100 a year: uprights for a cart's sensor mast, used in pairs, 120 mm apart between centres.

Each stands on a horizontal rail, 30 mm square slotted aluminium profile, whose top is 855 mm above the floor. Under each upright the rail is drilled for an M8 screw from below, which reaches 19 mm above that top. On the pair's top lies a 3 mm plate with a 0.83 kg lidar, 70 mm high. The lidar's middle must be at least 1.1 m above the floor, and its top below 1.4 m.

A camera 50 mm wide stands between the uprights, from 223 to 295 mm above the rail, on a bar whose height some customers change. The plate's corner brackets reach 30 mm down the uprights and inward. Sensor leads of 3 and 5 mm should run down out of sight.

People grab the mast: count on 150 N at the lidar's top, in any direction.

Slotted 30 mm profile in 6063 suits all of this. Its slots take the camera bar at any height, the plate's brackets and the sensor leads. It is bought anodised and sawn.

The length is 345 mm. The plate's brackets then start at 315 mm, 20 mm above the camera. The lidar's middle comes to 1,238 mm and its top to 1,273 mm.

The foot carries the grab load. 150 N at 418 mm is 63 N m, or 31 N m for each upright. Pushed fore or aft, the foot tips over the edge of the rail's flat top. The rail's corners are rounded by 2 mm, so that edge is 13 mm from the core's middle, and a screw in the core pulls with 31 / 0.013 = 2.4 kN. An M8 bears that easily.

The profile's core bore is 6.8 mm, the tapping size for M8, so the lower end is only tapped, 22 mm deep. The upper end stays plain, since brackets hold the plate.

CAD program (CadQuery, mm):

```python
"""Mast upright."""

import cadquery as cq

BAR, SLOT, LIP, SLOT_ROOM, SLOT_DEPTH, CORE_BORE, CORNER_BORE, BAR_R = 30, 8.2, 2.2, 16.5, 9, 6.8, 4.2, 2
CORNER_AT = 11.4
CORE_THREAD = 22
HALF = BAR / 2
MAST_L = 345

half_slot = [(HALF + 1, SLOT / 2), (HALF - LIP, SLOT / 2), (HALF - LIP, SLOT_ROOM / 2), (HALF - 4.5, SLOT_ROOM / 2), (HALF - SLOT_DEPTH, 3.75)]
slot = cq.Workplane("XY").polyline(half_slot + [(x, -y) for x, y in half_slot[::-1]]).close().extrude(MAST_L)

bar = cq.Workplane("XY").rect(BAR, BAR).extrude(MAST_L).edges("|Z").fillet(BAR_R)
for angle in (0, 90, 180, 270):
    bar = bar.cut(slot.rotate((0, 0, 0), (0, 0, 1), angle))

result = (
    bar.faces("<Z").workplane(origin=(0, 0, 0))
    .pushPoints([(0, 0)]).hole(CORE_BORE)
    .rarray(2 * CORNER_AT, 2 * CORNER_AT, 2, 2).hole(CORNER_BORE)
    .pushPoints([(0, 0)]).hole(8, CORE_THREAD)
)
```
